A stuck pipe crawler gets hauled out by its tether, and this piece holds the tether's end to the tail. All distances run back from the tail's face, on the tether's axis. The tail's receptacle has a 28 mm flange ending at 4 mm and an M22 × 1 male thread from 6 to 14 mm. The tether's termination seats on it with a 20.8 mm flange from 14 to 17 mm, then continues as an 18 mm barrel to 26 mm, where a 20 mm cone begins.

The pull is 1,500 N straight back. There may also be 300 N sideways at the tether's mouth, 57.5 mm out. Two valves beside the receptacle leave 37 mm across beyond its flange. It is fastened and undone in the field, in sewage. Make 200 a year.

A plain union nut does this: an M22 × 1 thread in front, and a shoulder at 17 mm that bears on the back of the flange. I turn it from 303, which needs no coating; its plain outside still wants a knurl.

The shoulder's bore is 18.1 mm, a loose fit on the barrel. The ring of contact is 0.785 × (20.8² - 18.1²) = 82 mm², so the pull presses with 18 MPa. Outside I take 26 mm, which leaves 151 mm² around the thread, or 10 MPa, and over 5 mm to the valves. If the spigot gave no help, the sideways load would add about 300 × 43.5 / 20 = 650 N at one edge.

The nut starts at 6.5 mm, clear of the receptacle's flange, so it always tightens on the termination. It ends at 20 mm, which puts 3 mm of metal behind the shoulder and lets it slide back 6 mm before it meets the cone.

The model, in CadQuery:

```python
"""Tether nut."""

import cadquery as cq

FINE = 1  # pitch of the fine threads
SLIP = 0.1  # play of a bonded or loose part
TETHER_NUT_THREAD, TETHER_NUT_D, TETHER_NUT_START, TETHER_NUT_THREAD_END, TETHER_NUT_END = 22, 26, 6.5, 15.4, 20
TERMINATION_FLANGE_END = 17
TERMINATION_D = 18

core, bore = TETHER_NUT_THREAD - FINE, TERMINATION_D + SLIP
nut = (
    cq.Workplane("XZ")
    .polyline([
        (TETHER_NUT_THREAD / 2, TETHER_NUT_START),
        (TETHER_NUT_D / 2 - 0.5, TETHER_NUT_START),
        (TETHER_NUT_D / 2, TETHER_NUT_START + 0.5),
        (TETHER_NUT_D / 2, TETHER_NUT_END - 0.8),
        (TETHER_NUT_D / 2 - 0.8, TETHER_NUT_END),
        (bore / 2 + 0.3, TETHER_NUT_END),
        (bore / 2, TETHER_NUT_END - 0.3),
        (bore / 2, TERMINATION_FLANGE_END),
        (core / 2, TERMINATION_FLANGE_END),
        (core / 2, TETHER_NUT_THREAD_END),
        (TETHER_NUT_THREAD / 2, TETHER_NUT_THREAD_END),
    ])
    .close()
    .revolve(360, (0, 0), (0, 1))
)

result = nut
```
